- Ties together the two uprights of a barbell rack near the floor and stops them swaying sideways.
- Datum: the line between the uprights' axes, 1,040 mm apart.
- Each end is welded to a 3 mm flange curved round a 76 mm upright, so its outer face has a 41 mm radius about the upright's axis. The flange is 150 mm high and faces inward and 40° to the rear.
- Flange bolts: 61 mm above and below the member's mid-height, with 20 mm washers.
- The lifter's feet need 170 mm clear behind the datum line over the middle 400 mm.
- Stored plates, 450 mm across, lie level with centres 322 mm straight behind each upright; the member must miss them.
- Load: 89 N·m of sway at each end, in the vertical plane.
- 2,000 a year.

Both ends must leave at 40° and the middle must stand back, so this is one tube with two bends. A 210 mm bow puts the front face 192 mm behind the datum line over a straight of about 450 mm. The legs pass the stored plates by 4 mm.

Sway bends the member vertically, while the plates leave little room sideways. A flat-oval tube, 70 mm high and 35 mm wide with a 1.5 mm wall, suits both: 89 N·m over about 4,000 mm³ is 22 MPa, so S235 will do. At 70 mm high it stays 16 mm clear of the bolts' washers.

Its thin side lies in the plane of the bends, so it bends the easy way, at 120 mm radius. Straight legs of about 240 mm remain for the bender's clamp. The ends are coped to 41 mm to fit the flanges, and the welded member is powder coated.

The model, in CadQuery:

```python
"""Cross member."""

from math import cos, radians, sin, tan
import cadquery as cq

SPAN = 1040  # between the uprights' centres
TUBE_D = 76
TUBE_R = TUBE_D / 2
PLATE_T = 3
CROSS_W, CROSS_H = 35, 70  # flat-oval tube
CROSS_T = 1.5
CROSS_BOW = 210
CROSS_ANGLE = 40
CROSS_BEND = 120
CROSS_LEG = CROSS_BOW / sin(radians(CROSS_ANGLE))
COPE_R = TUBE_R + PLATE_T


def clamp_way(side):
    """Outward along the bolts of the cross member."""
    return cq.Vector(side * cos(radians(CROSS_ANGLE)), -sin(radians(CROSS_ANGLE)), 0)


ends = [cq.Vector(side * SPAN / 2, 0, 0) for side in (-1, 1)]

# each bend starts and ends this far from the corner of the legs
bend_trim = CROSS_BEND * tan(radians(CROSS_ANGLE / 2))
leg = CROSS_LEG - bend_trim
left = ends[0] - clamp_way(-1) * leg
right = ends[1] - clamp_way(1) * leg
middle = SPAN / 2 - CROSS_LEG * cos(radians(CROSS_ANGLE)) - bend_trim

path = (
    cq.Workplane("XY")
    .moveTo(ends[0].x, ends[0].y)
    .lineTo(left.x, left.y)
    .tangentArcPoint((-middle, CROSS_BOW), relative=False)
    .lineTo(middle, CROSS_BOW)
    .tangentArcPoint((right.x, right.y), relative=False)
    .lineTo(ends[1].x, ends[1].y)
)

member = (
    cq.Workplane(cq.Plane(ends[0], (0, 0, 1), clamp_way(-1) * -1))
    .slot2D(CROSS_H, CROSS_W)
    .slot2D(CROSS_H - 2 * CROSS_T, CROSS_W - 2 * CROSS_T)
    .sweep(path)
)

# copes for the flanges
copes = (
    cq.Workplane("XY")
    .pushPoints([(end.x, end.y) for end in ends])
    .circle(COPE_R)
    .extrude(CROSS_H, both=True)
)

result = member.cut(copes)
```
